- Two of these posts steer a removable heating module into a lab instrument, so that its blind connector meets squarely. They also support the module's rear.
- Heights are from the shelf on which the post stands: 1.5 mm steel with a 5.2 mm hole, reached from below.
- The module's lower lip has a 14.5 mm hole for the post. When home, the lip's underside is 29 mm up.
- The module's deck comes to rest on the post 109 mm up. It has a 5.5 mm hole, through which an M4 thumb screw reaches 6 mm below the deck.
- The connector halves meet in the last 9 mm of travel and have 1.5 mm chamfers.
- Staff lower the module by hand and may start 3 mm off.
- The whole instrument weighs 18.8 kg; the module is only part of it.
- 5,000 posts a year.

The post has to catch a module 3 mm off its place and centre it well before the connector engages. It is round with a thread at each end, so it is turned from 14 mm bar in 6061-T6.

In the 14.5 mm hole the 14 mm shank leaves 0.25 mm a side, well within the connector's 1.5 mm chamfers. The top 24 mm taper to 8 mm, which catches an error of (14.5 - 8) / 2 = 3.25 mm. The lip meets the tip 80 mm before home and is centred at 56 mm, long before the connector's last 9 mm.

The flat tip stands 109 mm above the shelf and carries the deck. Even the whole instrument's 184 N on one tip would give only 184 / 26.5 mm² = 7 MPa round the 5.5 mm hole.

The M4 thread is 8 mm deep, so the thumb screw's 6 mm cannot bottom. An M5 thread, 12 mm deep, takes the screw from below.

CAD program (build123d, mm):

```python
"""Module guide. Its cone catches the module 3 mm off its place, long before the dock's halves meet."""

from math import radians, tan
from build123d import *

SINK_Z = 189
SHELF_Z = 80
GUIDE_D = 14
GUIDE_TIP = (8, 24)
GUIDE_THREADS = (8, 12)
CUT = Mode.SUBTRACT


def slope(degrees):
    return tan(radians(degrees))


def pegs(places, z0, z1, d, draft=0):
    """Bosses or holes of diameter d at z0, which widen by their draft toward z1."""
    h, way = abs(z1 - z0), (0, 0, z1 - z0)
    return [Solid.make_cone(d / 2, d / 2 + h * slope(draft), h, Plane((x, y, z0), z_dir=way)) if draft else Solid.make_cylinder(d / 2, h, Plane((x, y, z0), z_dir=way)) for x, y in places]


top = SINK_Z - SHELF_Z
with BuildPart() as guide:
    with BuildSketch(Plane.XZ):
        Polygon((0, 0), (GUIDE_D / 2, 0), (GUIDE_D / 2, top - GUIDE_TIP[1]), (GUIDE_TIP[0] / 2, top), (0, top), align=None)
    revolve(axis=Axis.Z)
    add(pegs([(0, 0)], top, top - GUIDE_THREADS[0], 4) + pegs([(0, 0)], 0, GUIDE_THREADS[1], 5), mode=CUT)

result = guide.part
```
